- Inside a robot's base, a flat cable braid runs in a ring-shaped channel round the turn axis. Its upper run moves with the head, and this part carries that run.
- Datum: the turn axis, and the top of three M4 threaded seats at radius 107 mm, at 82°, 122° and 162°.
- The braid is 30 mm wide, from radius 103 to 133 mm. Its underside runs 14 mm above the seats, at up to 0.43 m/s.
- The braid's hanging bend sweeps the rest of the channel, so only 62° to 220° is free.
- Inside: a reducer flange of 95 mm radius. Outside: a wall at 135 mm. Below: a grease duct, 15 mm under the seats.
- Load: the braid's weight only. Grease mist is likely.
- Yearly need: 400.

What the braid needs is a smooth curved shelf with nothing to catch on. The deck runs from radius 102 to 133 mm, so it carries the full width of the braid and leaves 2 mm to the wall. It covers 72° to 212°, inside the free arc.

I print it in PA12 powder. The nylon slides well against the braid, and one piece can combine the arc, its posts and its rounded ends with no mould for 400 a year.

The deck is 4 mm thick, with a lip 12 mm deep along its outer edge. The lip stiffens the 50° that overhang the last post. Each end is a round nose of 13 mm diameter, because the braid slides on and off there and a square edge would wear it.

Three 14 mm posts stand on the seats. Their screws sit in 8 mm counterbores on a 3 mm floor, so an M4 head lies 7 mm below the sliding face.

No square edge lies across the braid's path. Each nose is as wide as the deck and level with its face. At 12.8 mm diameter on the same centre, it would leave a step of 0.1 mm, and if it stopped at radius 132 mm, the braid's outer 1 mm would run over a square end. The three counterbores open under the braid, so their rims are rounded by 1 mm.

The model, in OpenSCAD:

```openscad
// Harness tray. The upper run of the turn loop slides on it; a round nose ends it at each side.
// z = 0 is the underside of the robot's base, and the threaded seats are at z = 119.

$fn = 96;
eps = 0.01;

CLEAR_4 = 4.5;
RV40_FLANGE_AT = 18;
RV40_FLANGE_T = 24;
HUB_PILOT = 4;
BAND_T = 14;
LOOP_Z = 140;
// under the upper run, where the loop's bend never comes
TRAY_ARC = [72, 212];
TRAY_R = [102, 133];
TRAY_T = 4;
TRAY_POSTS = [82, 122, 162];
TRAY_POST_R = 107;
RIM_BOTTOM = 172;
HUB_DROP = 15;
HUB_BOTTOM = RIM_BOTTOM - HUB_DROP;
TURN_HUB_Z = HUB_BOTTOM + HUB_PILOT;
PEDESTAL_Z = TURN_HUB_Z - RV40_FLANGE_AT - RV40_FLANGE_T;

inner = TRAY_R[0];
outer = TRAY_R[1];
top = LOOP_Z - BAND_T / 2;
nose = 6.5;
corner_r = 2;
post_h = top - PEDESTAL_Z;
bore_r = 4;
rim_r = 1;

function arc(centre, r, from, to, steps = 24) =
    [for (i = [0:steps]) let (a = from + (to - from) * i / steps)
        centre + r * [cos(a), sin(a)]];

module deck() {
    section = concat(
        [[inner, top], [outer, top], [outer, top - 12], [outer - TRAY_T, top - 12]],
        arc([outer - TRAY_T - corner_r, top - TRAY_T - corner_r], corner_r, 0, 90),
        [[inner, top - TRAY_T]]
    );
    rotate([0, 0, TRAY_ARC[0]])
        rotate_extrude(angle = TRAY_ARC[1] - TRAY_ARC[0], $fn = 360)
            polygon(section);
}

// A half round along +x that bulges towards +y
module half_round() {
    translate([inner, 0, top - nose])
        rotate([90, 0, 90])
            linear_extrude(outer - inner)
                intersection() {
                    circle(nose);
                    translate([-eps, -nose - 1])
                        square([nose + 2, 2 * nose + 2]);
                }
}

module at_posts() {
    for (a = TRAY_POSTS)
        rotate([0, 0, a])
            translate([TRAY_POST_R, 0, PEDESTAL_Z])
                children();
}

// Screw hole and counterbore, with a rounded rim
module screw_hole() {
    rotate_extrude()
        polygon(concat(
            [[0, -eps], [CLEAR_4 / 2, -eps], [CLEAR_4 / 2, 3], [bore_r, 3]],
            arc([bore_r + rim_r, post_h - rim_r], rim_r, 180, 90),
            [[bore_r + rim_r, post_h + eps], [0, post_h + eps]]
        ));
}

difference() {
    union() {
        deck();
        // Each nose is a half round on the deck's end, as wide as the deck and level with its face
        rotate([0, 0, TRAY_ARC[0]]) mirror([0, 1, 0]) half_round();
        rotate([0, 0, TRAY_ARC[1]]) half_round();
        at_posts() cylinder(d = 14, h = post_h);
    }
    // The braid slides over the counterbores' rims
    at_posts() screw_hole();
}
```
